Bladed rotor of a turbomolecular pump: 48,000 rpm, up to 120 °C, tip speed above 300 m/s. Heights in mm from its seat on the shaft.

1. Shaft: head 38 across below the seat, steel spigot 16.04 up to 17, six M4 threads on a 30 circle, vent holes on a 29 circle. The fit must stay centred at speed.
2. Column inside: 68 across up to −25, then 45° in to 53; screw heads reach −7. Its flange lies at −100; six screw heads, 8.5 across on a 100 circle, stand on it up to −95.
3. Around: rings of bore 137.5.
4. Ten fixed discs. Rim tops at −86.5 to −44 in steps of 8.5 (bore 102, 20° blades), −33, −22, −11 (86, 30°), 3.5 (72, 40°). Blades rise 2.1, 3.6 and 6.5 above the rim tops and dip 0.9 below.
5. Landing shifts the rotor 0.3 sideways, 0.35 axially.
6. Balance in two planes.
7. Halogen traces; 1,000 yearly.

At 136 mm the tips run at 342 m/s and clear the rings by 0.75 mm. A ring at the 100 mm hub then carries 2,810 × 251² = 177 MPa, so the rotor is one piece of forged 7075-T6, turned, milled on five axes and nickel-plated.

Eleven rows mirror the fixed discs: six of 36 blades at 20°, three of 36 at 30°, two of 24 at 40°. They are 0.8, 1.0 and 1.2 mm thick, with 0.4 mm lands instead of feather edges. About 1 mm stays free beside each disc. The longest blades carry some 121 MPa at the root.

Speed opens the bore in the 10 mm web. A boss, 20 mm across and 8 high, stands free above it and hardly grows, so it keeps centring the rotor when the web lets go. A 0.5 mm recess under the web joins the screw holes to the shaft's vents. Twelve M3 threads in the top and a rim under the skirt serve for balancing.

The part in build123d (millimetres):

```python
"""Rotor. The constants' heights count from the pump's floor; the solid's origin is the skirt's underside, 91.9 below the seat on the shaft."""

from collections import namedtuple
from itertools import accumulate
from math import cos, radians, sin, tan
from build123d import *

FOOT_TOP = 71
Bolts = namedtuple("Bolts", "m r n start")
ROTOR_BOLTS = Bolts(4, 15, 6, 30)
BALANCE_HOLES = Bolts(3, 28, 12, 15)
BALANCE_DEPTH = 5
BALANCE_RIM_D = 78
BALANCE_RIM_H = 2.5
CLEARANCE = {3: 3.4, 4: 4.5, 5: 5.5, 6: 6.6}
TAP_DRILL = {3: 2.5, 4: 3.3, 5: 4.2, 6: 5, 8: 6.8}
TAPPED = {3: 6, 4: 10, 5: 13, 6: 13.5}  # depth of blind threads
Stage = namedtuple("Stage", "pitch hub angle blades thick vanes depth neck")  # vanes, depth and neck are the fixed disc's
COMPRESSION = Stage(8.5, 100, 20, 36, 0.8, 56, 3, 0.8)
MIDDLE = Stage(11, 84, 30, 36, 1.0, 48, 4.5, 1.2)
INTAKE = Stage(14.5, 70, 40, 24, 1.2, 36, 7.5, 1.6)
STAGES = 6 * [COMPRESSION] + 3 * [MIDDLE] + 2 * [INTAKE]
ROTOR_D, ROTOR_TOP, BLADE_GAP, BLADE_LAND, HUB_STEP = 136, 186, 1, 0.4, 3
SHEET = 0.4
DIP = 0.5
SEATS = list(accumulate([s.pitch for s in STAGES], initial=FOOT_TOP))  # where each ring around the rotor stands
ROWS = [(low - SHEET - DIP + under.depth + BLADE_GAP, high - SHEET - DIP - BLADE_GAP, s)
        for low, high, under, s in zip(SEATS, SEATS[1:], STAGES[:1] + STAGES, STAGES)]
ROWS[-1] = (ROWS[-1][0], ROTOR_TOP, INTAKE)
ROTOR_Z = ROWS[0][0]
COLUMN_Z = 54
COLUMN_D = 68
NOSE_D = 53
Core = namedtuple("Core", "poles start width length build leads hole")
BEARING = Core(8, 0, 6, 12, 2.8, ("X1", "Y1", "COM", "X2", "Y2"), 0.6)
SENSOR = Core(4, 67.5, 5, 3, 1.5, ("OSCA", "X", "Y", "OSCB"), 0.6)
MOTOR = Core(6, 0, 6, 14, 4.7, ("U", "V", "W"), 1.2)
SHORT_RING = 7
LONG_RING = 10
HOUSING_SPIGOT = 6
END_PLAY = 2
LOW_BEARING_Z, _, LOW_SENSOR_Z, _, MOTOR_Z, _, TOP_SENSOR_Z, _, TOP_BEARING_Z, CORES_TOP = accumulate([
    COLUMN_Z + HOUSING_SPIGOT + END_PLAY, BEARING.length, SHORT_RING, SENSOR.length, LONG_RING, MOTOR.length,
    LONG_RING, SENSOR.length, SHORT_RING, BEARING.length])
SPIGOT_D = 16
BOSS_D, BOSS_TOP = 20, 184  # speed opens the bore in the web; this thin boss stands clear of the bell's pull and keeps its grip
WEB_Z = 166
WEB_TOP = 176
POCKET_D = 42
SPOT_D = 30


def polar(r, angle, z=0):
    return r * cos(radians(angle)), r * sin(radians(angle)), z


def circle_of(bolts, z=0):
    return [polar(bolts.r, bolts.start + 360 / bolts.n * i, z) for i in range(bolts.n)]


def turned(*corners, datum=0):
    """A solid of revolution. A corner is (diameter, height), or (diameter, height, chamfer or fillet, size)."""
    with BuildPart() as p:
        with BuildSketch(Plane.XZ) as s:
            Polygon(*[(d / 2, z - datum) for d, z, *_ in corners], align=None)
            for d, z, ease, size in (c for c in corners if len(c) == 4):
                ease(s.vertices().sort_by_distance((d / 2, z - datum, 0))[0], size)
        revolve(axis=Axis.Z)
    return p.part


def tapped(m, depth=None):
    """A blind thread with the tap drill's hole under it."""
    depth, core = depth or TAPPED[m], TAP_DRILL[m]
    floor = depth + m / 2
    return turned((0, 0), (0, -floor - core / 2 * tan(radians(20))), (core, -floor), (core, -depth), (m, -depth), (m, 0))


def make_bell():
    """The rotor without its blades."""
    steps = [(under.hub, s.hub, low - HUB_STEP) for under, (low, _, s) in zip(STAGES, ROWS[1:]) if s != under]
    cone, rim = CORES_TOP + 2, ROTOR_Z - BALANCE_RIM_H
    return turned((COLUMN_D + 2, rim, chamfer, 0.5), (BALANCE_RIM_D, rim), (BALANCE_RIM_D, ROTOR_Z, fillet, 1), (COMPRESSION.hub, ROTOR_Z),
                  *[(d, z) for *pair, z in steps for d in pair], (INTAKE.hub, ROTOR_TOP),
                  (POCKET_D, ROTOR_TOP, chamfer, 0.5), (POCKET_D, WEB_TOP, fillet, 1),
                  (BOSS_D, WEB_TOP, fillet, 1), (BOSS_D, BOSS_TOP), (SPIGOT_D, BOSS_TOP),
                  (SPIGOT_D, WEB_Z + 0.5), (SPOT_D, WEB_Z + 0.5), (SPOT_D, WEB_Z), (NOSE_D + 2, WEB_Z, fillet, 3),
                  (NOSE_D + 2, cone + (COLUMN_D - NOSE_D) / 2), (COLUMN_D + 2, cone, fillet, 2), datum=ROTOR_Z)


def make_blade(low, high, s):
    """Its leading edge is the upper one: the rotor turns anticlockwise, seen from the inlet."""
    lean, half = (high - low) / 2 / tan(radians(s.angle)), s.thick / 2 / sin(radians(s.angle))
    with BuildPart() as p:
        with BuildSketch(Plane.YZ.offset(s.hub / 2 - 2)):
            Polygon((-lean - half, 0), (-lean + half, 0), (lean + half, high - low), (lean - half, high - low), align=None)
            Rectangle(2 * (lean + half - BLADE_LAND / tan(radians(s.angle))), 2 * s.pitch, mode=Mode.INTERSECT)  # a land on both edges
        extrude(amount=ROTOR_D / 2)
        Cylinder(ROTOR_D / 2, 4 * s.pitch, rotation=(0, 0, 180), mode=Mode.INTERSECT)
    return p.part


bell, blades, thread = make_bell(), [make_blade(*row) for row in ROWS], tapped(BALANCE_HOLES.m, BALANCE_DEPTH)
with BuildPart() as p:
    add(bell)
    with Locations(circle_of(ROTOR_BOLTS)):
        Hole(CLEARANCE[ROTOR_BOLTS.m] / 2)
    with Locations(circle_of(BALANCE_HOLES, ROTOR_TOP - ROTOR_Z)):
        add(thread, mode=Mode.SUBTRACT)
    for blade, (low, _, s) in zip(blades, ROWS):
        with Locations((0, 0, low - ROTOR_Z)), PolarLocations(0, s.blades):
            add(blade)

result = p.part
```
